- One lies on each face of a 30 mm plastic fin, and locks a tailplane's angle once it is set on deck.
- Datum: the tailplane's pivot. A 12 mm pin, 200 mm aft of it, moves with the tailplane through a curved slot in the fin.
- An M10 clamp bolt with spring washers goes through a second slot on the same 200 mm radius, 18 degrees further round and below the pin. It clamps with 8 kN.
- The tailplane's root stands 3 mm off the fin's face. Beside the pin, its underside is about 19 mm below the pin's axis.
- Torque to hold: 15 N m from the flow, 100 N m from somebody leaning on the plane.
- Seawater. Four a year.

The link must fit a 3 mm gap, so it is cut from 2.5 mm sheet and keeps 0.5 mm clear of the tailplane. Stainless 316 stands the seawater and gives a hard face under the spring washer.

Its holes are 2 x 200 x sin 9° = 62.6 mm apart. That puts the bolt below the tailplane, where its head and a spanner have room. The pin's hole is 12.2 mm, a close fit that lets little movement through; the bolt's is 11 mm.

Friction holds the angle. Two faces clamped with 8 kN, at a friction of 0.19 and a radius of 0.2 m, hold 2 x 8,000 x 0.19 x 0.2 = 608 N m, about six times what a person puts on it.

A width of 32 mm carries the whole spring washer, 23 mm across. The ends are round, and tumbling takes off the burrs.

CAD program (build123d, mm):

```python
"""Trim link. Hangs on the pin. One on each face of the fin, clamped with 8 kN, hold 600 N m; the flow gives 15 and a hand 100.

The origin lies midway between the two holes, on one face, and not at the tailplane's pivot; X points to the pin.
"""

from math import radians, sin
from build123d import *

SIDES = (1, -1)  # the pin's end, the bolt's end
TRIM_PIN_D = 12
TRIM_ARM = 200
LINK_W, LINK_T, LINK_ANGLE = 32, 2.5, 18  # the clamp bolt stands so far round below the pin
LINK_PITCH = 2 * TRIM_ARM * sin(radians(LINK_ANGLE / 2))
CLEAR = {3: 3.4, 4: 4.5, 5: 5.5, 6: 6.6, 8: 9, 10: 11}
TRIM_SLOT_W = TRIM_PIN_D + 0.2

with BuildPart() as link:
    with BuildSketch():
        SlotCenterToCenter(LINK_PITCH, LINK_W)
        for side, d in zip(SIDES, (TRIM_SLOT_W, CLEAR[10])):
            with Locations((side * LINK_PITCH / 2, 0)):
                Circle(d / 2, mode=Mode.SUBTRACT)
    extrude(amount=LINK_T)

result = link.part
```
